We need the end walls for a mower's electrical box, two per machine, 600 a year. Besides closing the box, they hang its front on the frame. The loaded box weighs about 28 kg. Its rear edge rests on a tube, so each end wall carries about 70 N, and five times that over bumps.

Measure from the box's lower rear corner, x forward, z up. Floor, back and front wall meet the end at z 0, x 0 and x 202. The lid's inside is flat at z 228.5 forward of x 115, and falls 18 degrees to the rear of it; it must close freely. The lid has a front wall of its own, with its inside at x 200.5; it ends at z 185, just above the hinge line at z 184. The frame post's rear face is at x 279, from z -38 to 120.

A 92 mm fan sits at x 84, z 106, with an 88 mm bore and screws on an 82.5 mm square. On the right side only, a charging socket sits at x 251, z 52, with two M5 screws 40 mm apart in x. Wet, dusty, shaken.

Closing the box and hanging it can be one flat plate, if the wall reaches past the box's front to the post. I give it a wing 77 mm long, welded to the post from z 22 to 108. At the wing's root the plate is 108 mm deep and 2 mm thick. The bump load gives 350 N × 77 mm = 27 N·m, or 7 MPa, so no separate bracket is needed.

The material is DC01 sheet, laser-cut with every opening and welded to box and post, then powder coated. The top edge follows the lid 1 mm below its inner face, flat and then down at 18 degrees, so the lid closes without touching. In front, above z 183, the plate's edge runs straight up at x 199, 1.5 mm behind the lid's front wall. An edge that leans back from x 198 to x 190 clears the lid too, but leaves a gap 2.5 to 10.5 mm wide there, where spray and dust get in.

The fan gets its full 88 mm bore, so the plate doesn't choke it, and four 5.5 mm screw holes. The socket's two holes are in the wing. They are cut in every plate, and the left one leaves them unused: a flat plate with no folds then serves both sides.

CAD program (FreeCAD, mm):

```python
"""Box end, drawn flat: x runs forward, and y is the brief's z. The box's lower rear corner lies at x -465, y 308."""

import FreeCAD as App
import Part
from FreeCAD import Vector
from math import cos, radians, tan

SIDES = (-1, 1)  # sets holes to both sides of a centre
CLEAR = {3: 3.4, 4: 4.5, 5: 5.5, 6: 6.6, 8: 9, 10: 11, 12: 13}  # clearance holes
POST_TUBE = (40, 30, 2, 3)
SKIN_T = 1.5
BOX_REAR = -465
BOX_FRONT = -263
BOX_Z = 308
BOX_END_T = 2
LID_TOP = 538
LID_RIDGE = -350
LID_SLOPE = 18
HINGE_Z = 492
FAN_AT = (-381, 414)
FAN_HOLES = 82.5
FAN_BORE = 88
WING_Z = (330, 416)  # the end wall reaches forward to the post
CHARGE_AT, CHARGE_HOLES = (-214, 360), 40
POST_X = -171


def lid_height(x, depth=0):
    return LID_TOP - (LID_RIDGE - x) * tan(radians(LID_SLOPE)) - depth / cos(radians(LID_SLOPE))


def corners(a, b, at=(0, 0)):
    return [(at[0] + i * a / 2, at[1] + j * b / 2) for i in SIDES for j in SIDES]


def holes(d, places):
    return [Part.makeCylinder(d / 2, BOX_END_T, Vector(x, y, -BOX_END_T / 2)) for x, y in places]


top, post, gap = LID_TOP - SKIN_T - 1, POST_X - POST_TUBE[1] / 2, SKIN_T + 1
front = BOX_FRONT - SKIN_T - 1.5  # upright, 1.5 behind the lid's front wall
outline = [(BOX_REAR, BOX_Z), (BOX_FRONT, BOX_Z), (post, WING_Z[0]), (post, WING_Z[1]), (BOX_FRONT, WING_Z[1]), (BOX_FRONT, HINGE_Z - 1),
           (front, HINGE_Z - 1), (front, top), (LID_RIDGE, top), (BOX_REAR, lid_height(BOX_REAR, gap))]
profile = Part.makePolygon([Vector(x, y, -BOX_END_T / 2) for x, y in outline + outline[:1]])
end = Part.Face(profile).extrude(Vector(0, 0, BOX_END_T))
end = end.cut(holes(FAN_BORE, [FAN_AT]))
end = end.cut(holes(CLEAR[5], corners(FAN_HOLES, FAN_HOLES, FAN_AT) + [(CHARGE_AT[0] + s * CHARGE_HOLES / 2, CHARGE_AT[1]) for s in SIDES]))

result = end
Part.show(result)
```
